To press without twisting the work, a screw press must keep its 21.94 mm ram from turning while it slides 120 mm; this part does that against 18 N m in use and 62 N m if the press is forced. From the ram's axis outward it meets an upright groove in the ram, 8 mm wide with its floor at 4.5 mm, then a 9 × 39 mm window in the ram's bush, then the housing's slot, 8 mm wide and 38 mm long with round ends, which runs from 14 mm to the outside at 29 mm. A 4.5 mm hole enters the slot's lower end from below, 22 mm behind the axis; the place is oily, the part must come out from the back for service, and 2,000 are made a year.

The part slides against a steel ram under side load, so it is aluminium bronze, which is harder than tin bronze. It is milled from flat stock to the slot's own shape with round ends, 7.94 × 37.94 mm.

It reaches from 5 mm to 28 mm off the axis. That leaves 0.5 mm above the groove's floor and keeps the back 1 mm inside the housing. Contact with the groove is 30 mm long on the straight flank and 5.2 mm deep. At 18 N m and a mean radius of 7.6 mm the force is 2.4 kN, so the flank bears 15 MPa. At 62 N m it bears 52 MPa.

An M4 hole in the lower end, threaded 10 mm deep and drilled to 12.5, lines up with the housing's hole. Its screw draws the key down onto the slot's end, and with the screw out the key is free to slide straight back. A plain back, 1 mm inside the housing, would leave nothing to grip, so the back has an M4 hole in the middle of its width, 19 mm above the lower end, threaded 8 mm deep and drilled to 10.5. The key's own screw, 12 mm long, then serves to pull it: screwed 8 mm in, it holds its head 3 mm clear of the housing. The two holes stay 3.5 mm apart.

The model, in CadQuery:

```python
"""Ram key, in its place: z is the ram's axis, +Y the back, and z = 0 the housing's underside, 4 mm below the slot.

Its screw draws it down onto the slot's lower end.
"""

from math import radians, tan
import cadquery as cq

RUN_PLAY = 0.06
TAP_DRILL = {4: 3.3, 6: 5, 8: 6.8, 10: 8.5, 12: 10.8, 20: 17.5}
KEY_W, KEY_L, KEY_AT, KEY_TIP, KEY_BACK = 8, 38, 23, 5, 28  # 15 MPa on its flank at 18 N m
KEY_SCREW = 4
KEY_SCREW_Y = 22
KEY_TAP = (10, 12.5)
PULL_TAP = (8, 10.5)  # in the back, for the same screw to pull the key out


def point(d):
    """The length of a 118 degree drill's point."""
    return d / 2 * tan(radians(31))


def tapped(d, thread, depth):
    """The room of a blind tapped hole, from z = 0 upward."""
    core = TAP_DRILL[d]
    return (
        cq.Workplane("XZ")
        .polyline([(0, 0), (d / 2, 0), (d / 2, thread), (core / 2, thread), (core / 2, depth), (0, depth + point(core))])
        .close()
        .revolve(360, (0, 0, 0), (0, 1, 0))
    )


key = (
    cq.Workplane("XZ", origin=(0, KEY_TIP, KEY_AT - RUN_PLAY / 2))
    .slot2D(KEY_L - RUN_PLAY, KEY_W - RUN_PLAY, 90)
    .extrude(-(KEY_BACK - KEY_TIP))
    .cut(tapped(KEY_SCREW, *KEY_TAP).translate((0, KEY_SCREW_Y, KEY_AT - KEY_L / 2)))
    .cut(tapped(KEY_SCREW, *PULL_TAP).rotate((0, 0, 0), (1, 0, 0), 90).translate((0, KEY_BACK, KEY_AT)))
)

result = key
```
